- A robot's hollow lower arm has a round service opening at its elbow end. Through it a fitter reaches the reducer's screws and a grease plug. This part closes the opening.
- Datum: centre of the opening.
- The opening is 94 mm across. Round it lies a flat machined ring, about 122 mm outside diameter.
- The ring has four M5 threads on a 109 mm circle, at 45 degrees to the arm's length.
- It carries no load beyond an occasional knock. It moves with the arm, so weight should be low.
- Dust and weld spatter must stay out of the arm.
- It comes off for service.
- 300 a year.

A flat disc is enough, because the arm already offers a machined ring to seat on. It is laser cut from 5052 sheet, which needs no tooling, and is painted.

The disc is 124 mm in diameter, so it covers the whole ring and stands about 1 mm over its edge. At 3 mm thick it stays flat between four screws and weighs about 0.1 kg.

The holes are 5.5 mm on the 109 mm circle. That leaves 4.75 mm of metal from each hole to the disc's edge, and the same width of seat between hole and opening. Four equal holes let the cap go on in any quarter turn and with either face outward.

CAD program (FreeCAD, mm):

```python
"""Elbow cap."""

import math
import FreeCAD as App
import Part
from FreeCAD import Vector

CLEAR = {3: 3.4, 4: 4.5, 5: 5.5, 6: 6.6, 8: 9, 10: 11, 12: 13.5}
OPENING, BOSS = 94, 62
CAP_T = 3


def polar(r, angle):
    return r * math.cos(math.radians(angle)), r * math.sin(math.radians(angle))


def ring(pcd, count, start=0):
    return [Vector(*polar(pcd / 2, start + 360 * k / count), 0) for k in range(count)]


cap = Part.makeCylinder(BOSS, CAP_T)
cap = cap.cut([Part.makeCylinder(CLEAR[5] / 2, CAP_T, p) for p in ring(OPENING / 2 + BOSS, 4, 45)])

result = cap
Part.show(result)
```
